Thirty of these fingers make a sprung socket on each of a 12 kV breaker's six contact arms; it slides over a fixed round contact of 49 mm, which may be slightly off centre, and carries 1250 A, so 270,000 fingers are needed a year. Distances run from the socket's mouth along its axis: the contact enters 15 to 25 mm; four garter springs, 5 mm thick and each pulling 60 N on an 85 mm circle, lie at 6, 12, 31 and 37 mm; and a 2 mm spacing ring starts at 20.5 mm, with 30 radial slots 3.4 mm wide whose floors are 32 mm from the axis. The 50 mm arm ends at 26 mm, and has a groove 47.6 mm across its floor from 31.9 to 36 mm, with a sloping rear side.

A finger has to rock on the arm and press on the contact, so I give it a heel at each end. It is blanked from 3 mm copper strip, since 270,000 a year pay for a die, then silver-plated.

The rear heel, 4 mm wide, snaps into the arm's groove. The front heel is flat from 8 to 15.4 mm behind the mouth, so a contact that enters only 15 mm still reaches 7 mm under it. The heels stand on a 47.6 mm circle, and a 49 mm contact pushes each finger out by 0.7 mm. Ahead of the heel the edge flares towards 58 mm to catch a contact that is off centre.

Shallow notches in the back hold two springs over each heel. Each spring presses the finger with 60 × 2π/30 = 12.6 N, so the four give 50 N, centred 21.5 mm behind the mouth. The contact tilts the finger by 2°, and once it is 15.5 mm in, the heels bear on their rear edges, at 15.5 and 36 mm. The contact then gets 50 × 14.5/20.5 = 35 N, and the arm only 15 N. The front heel's rear edge is rounded to 1 mm, since a sharp one would scrape the silver as the socket slides on and off. The slot for the spacing ring leaves the weakest section, 9.2 × 3 = 27.6 mm². It carries 1250/30/27.6 = 1.5 A/mm².

The part in build123d (millimetres):

```python
"""Tulip finger. x is the distance from the socket's axis, y runs from the finger's rear end to the mouth at y = 42; one heel hooks into the arm's groove, one bears on the fixed contact."""

from build123d import *

ARM_D = 50
FINGER_L = 42
FINGER_T = 3
FINGER_BACK = 41.5
TULIP_BORE = 47.6
FINGER_SEAT = ARM_D / 2 - 1.2  # the groove in the arm's nose that the tulip snaps into
COMB_Y, COMB_T, COMB_ROOT = 19.5, 2, 32  # the ring that spaces the fingers
GARTERS, GARTER_D, GARTER_R = (5, 11, 30, 36), 5, FINGER_BACK + 1


def outline(*corners):
    """A polygon; a third number rounds that corner."""
    with BuildSketch() as sketch:
        Polygon(*[c[:2] for c in corners], align=None)
        for c in corners:
            if len(c) == 3:
                fillet(sketch.vertices().sort_by_distance((c[0], c[1], 0))[0], c[2])
    return sketch.sketch


def oblong(u0, u1, v0, v1, radius=None):
    return outline(*[c + (radius,) * bool(radius) for c in ((u0, v0), (u1, v0), (u1, v1), (u0, v1))])


def rounds(d, *centres):
    with BuildSketch() as sketch:
        with Locations(*(centres or [(0, 0)])):
            Circle(d / 2)
    return sketch.sketch


def plate(blank, t, *cuts):
    """A flat piece on z = 0, with its holes and windows."""
    with BuildPart() as piece:
        extrude(blank, t)
        for cut in cuts:
            extrude(cut, t, mode=Mode.SUBTRACT)
    return piece.part


grip = TULIP_BORE / 2
blank = outline((FINGER_BACK, 0, 1), (FINGER_BACK, FINGER_L, 2), (29, FINGER_L, 2), (grip + 0.9, 38.5), (grip, 34), (grip, 26, 1), (29, 23), (29, 16, 2), (ARM_D / 2 + 0.5, 10), (FINGER_SEAT, 10), (FINGER_SEAT, 6), (29, 0, 2))

result = plate(blank, FINGER_T, rounds(GARTER_D, *[(GARTER_R, y) for y in GARTERS]), oblong(0, COMB_ROOT + 0.3, COMB_Y - 0.1, COMB_Y + COMB_T + 0.1))
```
